The spine of a robot waiter stands upright between two 8 mm steel plates whose facing sides are 559 mm apart. The arms, the tray and the head hang on it.

The tray pulls forward: 196 N of dishes at 345 mm and a guest's 150 N at 520 mm from the spine's axis, 146 N m in all. The top should not lean more than half a degree under that.

Heights are from the lower plate. A flat rack for circuit boards sits against the rear, held at 95 and 274 mm, 10 mm to either side of the middle, by M3 screws. The head's cables, up to 4 mm thick, come in from behind at 320 mm through a grommet for a 20 mm hole, and leave through a 24 mm opening in the upper plate.

Dry interior; 120 a year.

The cables have to run inside, which asks for a tube, and the flat rack asks for a square one. A 40 x 40 x 3 mm tube in S235 is stock material. It is sawn to 559 mm, drilled in a jig, then welded to both plates and powder coated with them.

The weak place is the 20 mm cable hole in the rear wall, since that wall is in full tension. There the section modulus drops from 4.9 to 3.2 cm3, and 146 N m gives 46 MPa, far below the 235 MPa yield. The top leans 146 N m x 559 mm / EI = 0.004 rad, about 0.2 degrees.

The hole goes through the rear wall only, so the front stays whole. The four rack screws are tapped straight into the 3 mm wall, as the boards are light.

The part in CadQuery (millimetres):

```python
"""Column. z is the height above the floor: the lower plate's upper side, from which the brief measures, is at z = 440. The rear is +y."""

import cadquery as cq

SEAM_Z = 432
COLUMN, BAR, TUBE_WALL, TUBE_CORNER = 40, 30, 3, 4
FLANGE_T = 8
BAR_Z = 1022
COLUMN_Z = (SEAM_Z + FLANGE_T, BAR_Z - BAR / 2 - FLANGE_T)
LOOM_D = 20
LOOM_Z = 760
RACK_SCREWS = [(x, z) for z in (535, 714) for x in (-10, 10)]


def square_tube(size, length, wall=TUBE_WALL, corner=TUBE_CORNER):
    inner = size - 2 * wall
    outside = cq.Workplane("XY").rect(size, size).extrude(length).edges("|Z").fillet(corner)
    inside = cq.Workplane("XY").rect(inner, inner).extrude(length).edges("|Z").fillet(corner - wall)
    return outside.cut(inside)


column = square_tube(COLUMN, COLUMN_Z[1] - COLUMN_Z[0]).translate((0, 0, COLUMN_Z[0]))

# From the middle of the tube to the rear, through the rear wall only
loom_hole = cq.Workplane("XZ").center(0, LOOM_Z).circle(LOOM_D / 2).extrude(-COLUMN)
screw_holes = cq.Workplane("XZ").pushPoints(RACK_SCREWS).circle(3 / 2).extrude(-COLUMN)

result = column.cut(loom_hole).cut(screw_holes)
```
